A robot's tow coupling must know that a cart's bar is in place. An inductive sensor with an M12 x 1 body, 45 mm long and 24 g, looks straight down on the bar, and it needs a mount. Take the sensor's axis as datum. The mount sits on the top edge of a steel fork, bent from 4.76 mm plate, whose front wall has its outer face 31 mm ahead and whose side wall has its outer face 15 mm to the left. The outer corner between them has a 9.5 mm radius.

The sensing face must lie 19 mm below the fork's top edge and be adjustable by about a millimetre. To the right, the hook's moving linkage comes within 14.3 mm of the axis. The fork takes knocks whenever a cart is coupled. 100 are needed a year.

The fork already offers two walls that meet in a corner, so a flat plate laid across that corner is held on two sides and needs no bracket. I cut it by laser from 4.76 mm S235, the fork's own thickness, and weld it on. Its outer corner has the same 9.5 mm radius as the fork's, so nothing sticks out to catch a cart.

The plate measures 43 x 27 mm. Towards the linkage it ends 12 mm from the sensor's axis, which leaves 2.3 mm of clearance and 6 mm of steel beside the hole. That is tight, but the plate does not move against the linkage sideways.

The hole is tapped M12 x 1. The plate gives nearly five turns, enough for a 24 g sensor, and one turn moves the sensing face by 1 mm, so the gap is set by screwing and then locked with a thin nut on top.

The part in FreeCAD (millimetres):

```python
"""Sensor shelf. About the bar sensor; it is welded across the top of the fork's left corner."""

import FreeCAD as App
import Part
from FreeCAD import Vector

PLATE = 4.76
HOOK_X = -135
THROAT = 50
TOW_SLACK = 1
FORK_X = HOOK_X - 20
FORK_W = 94
BAR_SENSOR, BAR_SENSOR_X, BAR_SENSOR_Y, SENSOR_SHELF_EDGE = (12, 45), HOOK_X - THROAT - TOW_SLACK, 32, 12

edge, front, side = SENSOR_SHELF_EDGE, FORK_X - BAR_SENSOR_X, FORK_W / 2 - BAR_SENSOR_Y
shelf = Part.makeBox(front + edge, side + edge, PLATE, Vector(-edge, -edge, 0))
for x, y, size in ((-edge, -edge, 4), (front, -edge, 2), (front, side, 2 * PLATE), (-edge, side, 2)):
    middle = Vector(x, y, PLATE / 2)
    corner = [e for e in shelf.Edges if e.CenterOfMass.distanceToPoint(middle) < 0.01]
    shelf = shelf.makeFillet(size, corner)
shelf = shelf.cut(Part.makeCylinder(BAR_SENSOR[0] / 2, PLATE + 2, Vector(0, 0, -1)))  # M12 x 1

result = shelf
Part.show(result)
```
